Design the power piston of a mug-top Stirling engine. Datum: its underside, on the axis.

It slides in a precision glass tube of 10.00 mm bore through a 10 mm stroke. It must run dry and seal by fit alone, with about 0.03 mm of clearance. The tube leaves room for a length of 18 mm. Air pressure gives only 0.3 N, so friction matters more than strength.

A 6 x 1 mm magnet sits flush in the underside and works through air on another magnet below. A moulded yoke for the rod's pin is glued inside from above: 6.8 mm round, 6.5 mm high, its seat at 4.5 mm. Glue and grease must not reach the sliding face.

It runs at up to about 60 °C in damp room air. Our lathes are shared and have no extraction for abrasive dust. 20,000 a year.

Graphite is the usual answer for a dry piston in glass, but its dust can't go on these lathes. I take phenolic laminate rod: light, non-magnetic and free of graphite's dust. Its own dust still irritates lungs and skin, and these lathes don't catch it, so the job brings its own extraction: a vacuum nozzle at the tool, on a wheeled extractor with a fine-dust filter, running for every piston. What little slips past can't short a lathe's electrics, as graphite's dust could. The price is swelling. Growth of 0.3% closes the whole clearance, so it must pass a damp-heat test first. Bought graphite pistons to the same drawing are the fallback.

The outside is 9.97 mm, finished in one holding and graded to its tube. A length of 12 mm, more than the bore, keeps the piston from tilting.

The 7 mm cup is 7.5 mm deep and puts the yoke's seat at 4.5 mm. It leaves a wall of 1.5 mm with no hole through it, so glue and grease stay inside. The magnet's pocket is 6.2 mm across and 1 mm deep. Between the two is a solid 3.5 mm floor. Chamfers of 0.2 mm protect the end edges.

CAD program (CadQuery, mm):

```python
"""Piston."""

import cadquery as cq

BREAK = 0.2
GLUE_GAP = 0.2  # on the diameter
BORE = 10
PISTON_D, PISTON_L = BORE - 0.03, 12  # runs dry and seals by its fit, graded to its liner
CUP_D, CUP_DEPTH = 7, 7.5
MAGNET_D, MAGNET_T = 6, 1  # N35SH discs, a grade that bears the engine's heat; unlike poles facing
MAGNET_HOLE = MAGNET_D + GLUE_GAP

# Phenolic laminate: turned with a vacuum nozzle at the tool, as its dust irritates lungs and skin
piston = (
    cq.Workplane("XY")
    .circle(PISTON_D / 2)
    .extrude(PISTON_L)
    .edges("%CIRCLE")
    .chamfer(BREAK)
    .faces("<Z")
    .workplane()
    .hole(MAGNET_HOLE, MAGNET_T)
    .faces(">Z")
    .workplane()
    .hole(CUP_D, CUP_DEPTH)
)

result = piston
```
